Each upright of a turntable's yoke has a sheet cover. A wrapped shell forms its front, back and rounded top; this part closes the outer end and underside and is joined to the shell for good. Measure outwards from the upright's inner face, and up from the cover's foot.
- Shell: 1.5 sheet, 120 wide inside, half-round top of radius 60 centred 277.6 up. Its side edges will be cut to suit this part.
- Beam end: 62.5 out, up to 19 high.
- Drive: about an axis 277 up, Ø115 as far as 93 out, within Ø106 as far as 113 out, then within Ø76 as far as 138.3 out. Leads loop down to 210 up, at 105 out.
- Nothing may reach beyond 155 out.
- Visible and touched. 80 a year, no press tools.

One strip of 1.5 mm 5052 follows the machinery with two bends. Its leg stands 65 out, 1 mm clear of the beam's end, up to 180 high. From there it slopes outwards, rising at 30° to about 224, and goes on straight up at 141 out. That leaves 1.2 mm behind the drive, which is tight, and about 5 mm under the leads.

Both bends turn 60°, in opposite directions, with an inside radius of 3, so a plain press brake makes them. The top is a half-round cut in the flat blank, so it needs no forming.

The strip is 119.8 wide: 0.1 of play on each side lets it slide into the shell and is close enough for a TIG seam along both edges. The same alloy as the shell welds and anodises alike. Only the foot stays a free edge, and it is broken 0.3.

The model, in CadQuery:

```python
"""Cover end."""

import math
import cadquery as cq

BREAK = 0.3  # broken edge
AXIS_Z = 485  # pitch axis above the bench
BEAM_Z = 208
WIDTH = 120
COVER_T, COVER_LEG, COVER_POD, COVER_KNEE, COVER_SLOPE, COVER_BEND = 1.5, 65, 141, 180, 30, 3  # from the upright's inner face and the beam's underside
COVER_CHIN = COVER_KNEE + (COVER_POD - COVER_LEG) * math.tan(math.radians(COVER_SLOPE))
COVER_CROWN = AXIS_Z - BEAM_Z + 0.6
COVER_PLAY = 0.1

COVER_TOP = COVER_CROWN + WIDTH / 2 + COVER_T


def cover_side(inset=0, top=COVER_TOP + 1):
    """The cover seen from the front: leg, sloping underside and pod, inset from the outer face."""
    rise = inset * math.tan(math.radians(45 - COVER_SLOPE / 2))
    leg, pod = COVER_LEG - inset, COVER_POD - inset
    knee, chin = COVER_KNEE + rise, COVER_CHIN + rise
    return (
        cq.Workplane("XZ")
        .polyline([(0, 0), (leg, 0), (leg, knee), (pod, chin), (pod, top), (0, top)])
        .close()
        .extrude(WIDTH / 2, both=True)
        .edges(cq.selectors.NearestToPointSelector((leg, 0, knee)))
        .fillet(COVER_BEND + inset)
        .edges(cq.selectors.NearestToPointSelector((pod, 0, chin)))
        .fillet(COVER_BEND + COVER_T - inset)
    )


def cover_arch(width):
    """A plate with a half-round head, as long as the cover is deep."""
    return (
        cq.Workplane("YZ")
        .moveTo(-width / 2, 0)
        .lineTo(width / 2, 0)
        .lineTo(width / 2, COVER_CROWN)
        .threePointArc((0, COVER_CROWN + width / 2), (-width / 2, COVER_CROWN))
        .close()
        .extrude(COVER_POD + 1)
    )


def make_cover_end():  # TIG welded into the shell along both edges and dressed
    return (
        cover_side()
        .cut(cover_side(COVER_T))
        .intersect(cover_arch(WIDTH - 2 * COVER_PLAY))
        .faces("<Z")
        .edges("|Y")
        .chamfer(BREAK)  # the foot, its only free edge
    )


result = make_cover_end()
```
